A toy robot stands up and folds down by one small motor. The part on its shaft must also hold the robot in place when the power is off.

- Motor shaft: 2 mm, knurled, ending 10 mm from the motor's face; up to 9,500 rpm.
- Wheel: nylon, 26 straight teeth, module 0.8, 4 mm wide, 22.4 mm over the tips. Its axis is 15.0 mm from the shaft's axis and 11.5 mm from the motor's face.
- Ratio 26:1.
- A clutch behind the wheel slips at 30 N mm, so no more than that reaches the worm.
- The motor's boss stands 2 mm high.
- Short runs of about 2.3 s, greased.
- Needed: 50,000 a year.

A ratio of 26:1 on 26 teeth means a single start. With a 9 mm pitch diameter the lead angle is atan(2.51/28.3) = 5.1°. Brass on nylon has a friction angle of about 8°, so the wheel shouldn't drive the worm back; grease and vibration reduce that margin, which needs a test.

Loads are small: 30/10.4 = 2.9 N of thrust. That lets the worm be pressed on the knurled shaft with a 1.95 mm bore and no other fixing. The shaft fills only 5.5 mm of it, and the rest overhangs to reach the wheel.

The wheel's tips cut the worm's outside over about 11 mm, so 14 mm of length covers the mesh with a little to spare at each end.

I turn it from free-cutting brass bar. Outside, bore and thread are cut in one chucking, which keeps them concentric at motor speed. A 2.6 mm countersink starts the shaft.

CAD program (build123d, mm):

```python
"""Worm. Z = 0 is its countersunk end, 4.5 mm from the motor's face; Z points away from the motor."""

import math
from build123d import *

RIB_DRAFT = 0.6
WORM_M = 0.8
WORM_PITCH_D = 9
WORM_L = 14
PINION_BORE = 1.95
PINION_MOUTH = 2.6


def tan(degrees):
    return math.tan(math.radians(degrees))


def outline(corners, z, inset=0.0):
    """The closed line through the corners at height z, moved inward by inset."""
    if sum(a[0] * b[1] - a[1] * b[0] for a, b in zip(corners, corners[1:] + corners[:1])) < 0:
        corners = corners[::-1]
    points, arcs = [Vector(c[0], c[1], z) for c in corners], []
    for k, corner in enumerate(corners):
        come, go = (points[k] - points[k - 1]).normalized(), (points[(k + 1) % len(points)] - points[k]).normalized()
        inward = Vector(-come.Y - go.Y, come.X + go.X)
        tip, way = points[k] + inward * inset / (1 + come.dot(go)), math.copysign(1, come.cross(go).Z)
        radius = max(corner[2] - way * inset, 0.3) if len(corner) > 2 and corner[2] else 0
        half = math.acos(min(come.dot(go), 1)) / 2
        arcs.append((tip - come * radius * math.tan(half), tip + inward.normalized() * way * radius * (1 / math.cos(half) - 1), tip + go * radius * math.tan(half)))
    edges = []
    for arc, following in zip(arcs, arcs[1:] + arcs[:1]):
        if (arc[0] - arc[2]).length > 1e-6:
            edges.append(Edge.make_three_point_arc(*arc))
        if (arc[2] - following[0]).length > 1e-6:
            edges.append(Edge.make_line(arc[2], following[0]))
    return Wire(edges)


def cone(at, d, z0, z1, draft=RIB_DRAFT):
    """A round post or hole of diameter d at z0; it narrows toward z1 by the draft."""
    plane, high = Plane((at[0], at[1], z0), x_dir=(1, 0, 0), z_dir=(0, 0, z1 - z0)), abs(z1 - z0)
    return Solid.make_cone(d / 2, d / 2 - high * tan(draft), high, plane) if draft else Solid.make_cylinder(d / 2, high, plane)


def rod(at, d, z0, z1):
    return cone(at, d, z0, z1, 0)


def grow(*solids):
    add(list(solids))


def carve(*solids):
    add(list(solids), mode=Mode.SUBTRACT)


WORM_LEAD, WORM_ROOT_D, WORM_D = math.pi * WORM_M, WORM_PITCH_D - 2.5 * WORM_M, WORM_PITCH_D + 2 * WORM_M
WORM_GROOVE = 0.6  # width at the root

deep = (WORM_D - WORM_ROOT_D) / 2 + 0.2
top = WORM_GROOVE / 2 + deep * tan(20)
groove = Plane.XZ * Face(outline([(WORM_ROOT_D / 2, -WORM_GROOVE / 2), (WORM_ROOT_D / 2 + deep, -top), (WORM_ROOT_D / 2 + deep, top), (WORM_ROOT_D / 2, WORM_GROOVE / 2)], 0))
turn = Solid.sweep(groove, Wire([Edge.make_helix(WORM_LEAD, WORM_LEAD, WORM_ROOT_D / 2)]), is_frenet=True)
with BuildPart() as worm:
    grow(rod((0, 0), WORM_D, 0, WORM_L).rotate(Axis.Z, 45))
    for k in range(-1, math.ceil(WORM_L / WORM_LEAD) + 1):
        carve(Pos(0, 0, k * WORM_LEAD) * turn)
    Hole(PINION_BORE / 2)
    carve(cone((0, 0), PINION_MOUTH, 0, 1, 45))

result = worm.part
```
